Design the driven pulley for a combat robot's rotating weapon, which spins on a fixed axle.

Measured from the inner flange's belt face (z = 0, away from the weapon positive):
- S3M belt, 4 mm wide, centred at z 3.5, from a 15-tooth pulley. The weapon must turn at half the motor's speed, with 0.26 N m at peak and 15,000 rpm.
- Inner flange: z −3.5 to 0, bore 12.7 mm.
- Weapon body: starts at z −3.5 with a 12.66 mm reamed seat, free for 3.2 mm down to a needle bearing. The pulley must centre itself and the inner flange there.
- Outer flange: face at z 7, with a spigot 11.95 mm across and 3 mm long that the pulley centres.
- Axle: 7.94 mm, standing still, not to be touched.
- Two 4.17 mm screws run through the stack, 9.5 mm either side of the axis.

Yearly need: 200. Shock loads, dust.

Half speed from 15 teeth means 30 teeth, with a pitch diameter of 28.65 mm. At 0.26 N m the belt pulls with 18 N, so the fits matter more than strength. I use 6061-T6: light, easy to cut and anodised against wear.

A neck of 12.63 mm passes through the inner flange and 3 mm into the weapon's seat, with 0.03 mm of play. One turned diameter thus centres pulley and inner flange and stops 0.2 mm short of the bearing. At the other end a 12 mm counterbore, 3.3 mm deep, takes the outer flange's spigot. The 9 mm bore keeps 0.5 mm off the axle all round.

Space is tight round the 4.4 mm screw holes: 1.0 mm remains to the counterbore's chamfer and as much to the tooth grooves.

Neck and blank are turned. The neck then sits in a collet while the teeth and counterbore are milled, so they run true to it.

The part in FreeCAD (millimetres):

```python
"""Beater pulley. Teeth above z = 0, neck below."""

import math
import FreeCAD as App
import Part
from FreeCAD import Vector

BAR_EDGE = 0.3
BEARING_D = 12.7
BEARING_SEAT = BEARING_D - 0.04
LEAD_IN = 0.4
BELT_PITCH = 3
BELT_LAND = 0.38
BIG_TEETH = 30
GROOVE_R, GROOVE_DEPTH, GROOVE_TIP = 1, 1.2, 0.3
PULLEY_W, PULLEY_BORE, PULLEY_BORE_DEPTH = 7, 12, 3.3
FLANGE_BORE = 9
INNER_FLANGE_T = 3.5
NECK_D = BEARING_SEAT - 0.03
NECK_IN_BAR = 3
NECK_L = INNER_FLANGE_T + NECK_IN_BAR
PULLEY_SCREW_X = 9.5
PULLEY_CLEAR = 4.4


def mouth(d, size=LEAD_IN):
    """The lead-in chamfer of a hole that starts at z = 0 and runs down."""
    return Part.makeCone(d / 2, d / 2 + size, size, Vector(0, 0, -size))


def pulley_radius(teeth):
    return teeth * BELT_PITCH / (2 * math.pi) - BELT_LAND


def pulley_outline(teeth):
    """S3M pulley with its first groove on +x."""
    r = pulley_radius(teeth)
    groove_x = r - GROOVE_DEPTH + GROOVE_R

    # The tip round touches the outer circle from inside and the groove from outside
    tip_r = r - GROOVE_TIP
    reach = GROOVE_R + GROOVE_TIP
    a = math.acos((tip_r**2 + groove_x**2 - reach**2) / (2 * tip_r * groove_x))
    outward = Vector(math.cos(a), math.sin(a), 0)
    tip = outward * tip_r
    to_groove = (Vector(groove_x, 0, 0) - tip) * (1 / reach)
    halfway = outward + to_groove
    halfway.normalize()

    land_end = outward * r
    tip_mid = tip + halfway * GROOVE_TIP
    groove_end = tip + to_groove * GROOVE_TIP
    groove_mid = Vector(groove_x - GROOVE_R, 0, 0)
    half_pitch = math.pi / teeth
    land_mid = Vector(r * math.cos(half_pitch), r * math.sin(half_pitch), 0)
    next_land_end = Vector(r * math.cos(2 * half_pitch - a), r * math.sin(2 * half_pitch - a), 0)

    def low(p):
        return Vector(p.x, -p.y, 0)

    arcs = [
        (low(land_end), low(tip_mid), low(groove_end)),
        (low(groove_end), groove_mid, groove_end),
        (groove_end, tip_mid, land_end),
        (land_end, land_mid, next_land_end),
    ]
    edges = []
    for i in range(teeth):
        turn = App.Rotation(Vector(0, 0, 1), i * 360 / teeth)
        for arc in arcs:
            edges.append(Part.Arc(*[turn.multVec(p) for p in arc]).toShape())
    return Part.Face(Part.Wire(edges))


outline = pulley_outline(BIG_TEETH)
neck = Part.makeCylinder(NECK_D / 2, NECK_L, Vector(0, 0, -NECK_L))
neck = neck.makeChamfer(LEAD_IN, [e for e in neck.Edges if e.CenterOfMass.z < -NECK_L + 0.01])
pulley = neck.fuse(outline.extrude(Vector(0, 0, PULLEY_W))).removeSplitter()

bottom = Vector(0, 0, -NECK_L)
length = NECK_L + PULLEY_W
pulley = pulley.cut(Part.makeCylinder(FLANGE_BORE / 2, length, bottom))
pulley = pulley.cut(
    Part.makeCylinder(PULLEY_BORE / 2, PULLEY_BORE_DEPTH, Vector(0, 0, PULLEY_W - PULLEY_BORE_DEPTH))
)
pulley = pulley.cut(mouth(PULLEY_BORE, BAR_EDGE).translated(Vector(0, 0, PULLEY_W)))
for x in (PULLEY_SCREW_X, -PULLEY_SCREW_X):
    pulley = pulley.cut(Part.makeCylinder(PULLEY_CLEAR / 2, length, Vector(x, 0, -NECK_L)))

result = pulley.removeSplitter()
Part.show(result)
```
